This link swings one finger of a toy gripper, and a drive link pushes and pulls it. Its datum is the pivot at the palm, on the link's mid-plane, with x toward the finger. At the palm it turns on 3 mm stubs between faces 8 mm apart; at x 38.5 it carries the finger on a 4.1 mm pin, in a fork 8 mm wide. The drive link acts 8 mm from the pivot, 34° anticlockwise from x as seen from its own side. It is 3 mm thick, has a 3.2 mm hole, and lies from 5.2 to 8.2 mm off the mid-plane, where a neighbour keeps it from sliding off. Its force reaches 24 N. The gripper works dry, indoors, and 50,000 of these links are needed a year.

Palm and fork each leave 8 mm, so the link is 7.6 mm thick and has 0.2 mm on each side. It is injection moulded in ABS and parted along its web; pockets from both faces leave that web 1.6 mm thick and the walls even.

The drive link's pin is part of the moulding. A boss rises to 5.0 mm off the mid-plane, just short of the drive link, and a 3 mm peg goes on to 8.2 mm. The force acts at the drive link's middle, 1.7 mm above the boss: 24 × 1.7 / 2.65 = 15 MPa, less than half of what ABS bears. A 2.4 mm hole from the back cores the boss, so it does not sink.

The holes are 3.25 mm and 4.35 mm just behind the lead-ins at their mouths, which gives each pin about 0.2 mm of play. The body narrows between its eyes.

The part in CadQuery (millimetres):

```python
"""Inner link right."""

import math
import cadquery as cq

DRAFT = 0.7
PLAY = 0.2
LEAD_IN = 0.3
CENTRE = (0, 0)
LINK = 38.5
LINK_PIN_D = 3
LINK_HALF = 3.8
FINGER_PIN_D = 4.1
DRIVE_ARM = 8
DRIVE_SKEW = 34
DRIVE_Z = (5.2, 8.2)


def belt(*wheels):
    """An outline wrapped anticlockwise round circles (x, y, radius); a negative radius is hollow."""
    normals, ends = [], []
    for (ax, ay, ra), (bx, by, rb) in zip(wheels, wheels[1:] + wheels[:1]):
        normals.append(math.atan2(by - ay, bx - ax) - math.acos((ra - rb) / math.hypot(bx - ax, by - ay)))
    for k, (x, y, radius) in enumerate(wheels):
        turn = (normals[k] - normals[k - 1]) % math.tau - math.tau * (radius < 0)
        ends.append([(x + radius * math.cos(t), y + radius * math.sin(t)) for t in (normals[k - 1], normals[k - 1] + turn / 2, normals[k])])
    start, middle, end = ends[0]
    path = cq.Workplane("XY").moveTo(*start).threePointArc(middle, end)
    for start, middle, end in ends[1:]:
        path = path.lineTo(*start).threePointArc(middle, end)
    return path.close()


def pocket(x0, x1, y0, y1, radius, z0, z1):
    """A straight-walled pocket with rounded corners."""
    return (
        cq.Workplane("XY")
        .box(x1 - x0, y1 - y0, z1 - z0, centered=False)
        .edges("|Z")
        .fillet(radius)
        .translate((x0, y0, z0))
    )


def turned(at, *profile):
    """A solid of revolution about the upright through at, from corners (r, z)."""
    return cq.Workplane("XZ").polyline(profile).close().revolve(360, (0, 0), (0, 1)).translate((*at, 0))


def seat(d, at):
    """A round seat with a lead-in at its mouth."""
    return turned(
        at,
        (0, 0),
        (d / 2 - slope * LINK_HALF, 0),
        (d / 2 - slope * LEAD_IN, LINK_HALF - LEAD_IN),
        (d / 2 + LEAD_IN, LINK_HALF),
        (0, LINK_HALF),
    )


def polar(radius, angle):
    return radius * math.cos(math.radians(angle)), radius * math.sin(math.radians(angle))


slope = math.tan(math.radians(DRAFT))
peg = polar(DRIVE_ARM, DRIVE_SKEW)

# The link is drawn to either side of the parting plane
link = (
    belt((0, 0, 3.5), (9, 0, 3.5), (25, -42, -40), (LINK, 0, 3.5), (22, 0, 3.6))
    .extrude(LINK_HALF, taper=DRAFT)
    .faces(">Z")
    .edges()
    .chamfer(0.4)
    .cut(pocket(3.6, 11.6, -1.8, 1.6, 0.6, 0.8, LINK_HALF))
    .cut(pocket(13, LINK - 4.5, -0.7, 2, 0.6, 0.8, LINK_HALF))
    .cut(seat(LINK_PIN_D + 0.25, CENTRE))
    .cut(seat(FINGER_PIN_D + 0.25, (LINK, 0)))
    .mirror("XY", union=True)
)

# The drive peg: boss, shoulder and pin in one profile, cored from below
shoulder_z = DRIVE_Z[0] - PLAY
drive = turned(
    peg,
    (0, -LINK_HALF),
    (5.3 / 2 - slope * LINK_HALF - 0.4, -LINK_HALF),
    (5.3 / 2 - slope * (LINK_HALF - 0.4), 0.4 - LINK_HALF),
    (5.3 / 2, 0),
    (5.3 / 2 - slope * (LINK_HALF - 0.4), LINK_HALF - 0.4),
    (4.5 / 2 - slope * LINK_HALF, LINK_HALF),
    (4.5 / 2 - slope * shoulder_z, shoulder_z),
    (LINK_PIN_D / 2, shoulder_z),
    (LINK_PIN_D / 2, DRIVE_Z[1] - 0.3),
    (LINK_PIN_D / 2 - 0.3, DRIVE_Z[1]),
    (0, DRIVE_Z[1]),
)
core_z = DRIVE_Z[0] - 2
core = turned(
    peg,
    (0, -LINK_HALF),
    (2.4 / 2, -LINK_HALF),
    (2.4 / 2 - slope * (core_z + LINK_HALF), core_z),
    (0, core_z),
)

result = link.union(drive).cut(core)
```
